Four of these in a row carry the tail of a pool cleaner along a vinyl liner, 120,000 a year in all.

They turn on one fixed 5 mm stainless rod, 19.5 mm above the pool floor. A wall runs parallel to the rod, 20.1 mm in front of its axis. The body's side walls are 169 mm apart at that height, and the row should fill the width, with the rollers free to turn at different speeds side by side.

When the wheels are blocked, the drive presses the tail down, up to 15 N on each roller. Normal speed is about 80 rpm. There is no grease, and sand gets in. They mustn't mark the liner, and mustn't float, because the cleaner has to sink on its own.

Rod height and front wall settle the radius at 19.5 mm, with 0.6 mm to the wall. Four rollers of 41.7 mm fill the width with some play.

Acetal sinks, slides on wet steel and is smooth on vinyl. A solid roller would be heavy and slow to cool, so it is a tube with a 2.2 mm wall, a 2 mm web at mid-length and a hub 22 mm long.

The mould parts at the web and the tube tapers by 0.2 mm toward each end. So the middle touches the floor, and the load goes straight through the web into the hub. There the bore is tightest too, at 5.3 mm, where two core pins meet. From there it widens by 0.13 mm a side toward the hub's ends, so only its middle bears on the rod. At 15 N over the web's 2 mm × 5 mm that is 1.5 MPa, still little for acetal.

The mould's seam runs round that same middle, where flash would mark the liner. It can't move from there, because each half of the mould has to be widest where it opens. So the drawing allows no flash on it, and the moulder trims off any that comes as the mould wears.

The ends are rounded by 0.4 mm for the liner's sake. The gate sits in a 0.6 mm deep pocket in one end, so its stub can't scrape the next roller. Cut across the whole wall, the pocket would break through the rounded rim and leave a sharp edge 3 mm long on the outside. So it opens only inward and stops 0.6 mm short of the outside, and the round runs on unbroken. Its floor is 1.2 mm wide, which is room for a gate of 1.1 mm, half the wall's thickness.

CAD program (CadQuery, mm):

```python
"""Rear roller. Its axis, level in use, is z here, with z = 0 in the middle of the web."""

from math import radians, tan
import cadquery as cq

WALL = 2.4
RIB = 2.0
DRAFT = 0.7  # degrees
PLAY = 0.15  # a side, in bearings that run wet
GAP = 0.3  # between pieces that pass each other
LEAD_IN = 0.5
GATE_POCKET_WIDE, GATE_POCKET_DEEP = 3, 0.6  # in running faces, so that the gate's stub clears the neighbour
ROLLER_R = 19.5
ROLLER_WALL = 2.2
ROLLER_LONG = 41.7
ROLLER_HUB_LONG = 22
PIN_D = 5
HUB_R = 4.8


def lean(length, draft=DRAFT):
    """What a drafted face gives way over that length."""
    return abs(length) * tan(radians(draft))


def make_rear_roller():
    """Its hub turns on the rod, and so carries the drive's reaction to the floor.."""
    half, bore = ROLLER_LONG / 2, ROLLER_R - ROLLER_WALL
    give = lean(half, 0.55)
    hub_half, hub_r = ROLLER_HUB_LONG / 2, HUB_R + 0.2

    # Two core pins meet at the hub bore's narrowest, where the hub is loaded; each end has a lead-in
    waist_r = PIN_D / 2 + PLAY
    end_r = waist_r + lean(hub_half)

    # The mould's seam runs round the middle, which rolls on the liner: no flash is allowed there
    upper = [
        (waist_r, 0),
        (end_r, hub_half - LEAD_IN),
        (end_r + LEAD_IN, hub_half),
        (hub_r - lean(hub_half), hub_half),
        (hub_r - lean(RIB / 2), RIB / 2),
        (bore + lean(RIB / 2, 0.55), RIB / 2),
        (bore + give, half),
        (ROLLER_R - give, half),
        (ROLLER_R, 0),
    ]
    lower = [(r, -z) for r, z in reversed(upper[1:-1])]
    roller = (
        cq.Workplane("XZ")
        .polyline(upper + lower)
        .close()
        .revolve(360, (0, 0), (0, 1))
        .faces("<Z or >Z")
        .edges()
        .fillet(0.4)
    )
    roller = (
        roller.edges("%CIRCLE")
        .filter(lambda e: abs(abs(e.Center().z) - RIB / 2) < 0.01)
        .fillet(RIB / 2)
    )

    # The gate's pocket opens inward, and leaves the rounded rim whole
    x0, x1 = bore - WALL, ROLLER_R - give - 0.6
    high = GATE_POCKET_DEEP + GAP
    pocket = (
        cq.Workplane("XY", origin=((x0 + x1) / 2, 0, -half - GAP))
        .rect(x1 - x0 + 2 * lean(high), GATE_POCKET_WIDE + 2 * lean(high))
        .extrude(high, taper=DRAFT)
    )
    return roller.cut(pocket)


result = make_rear_roller()
```
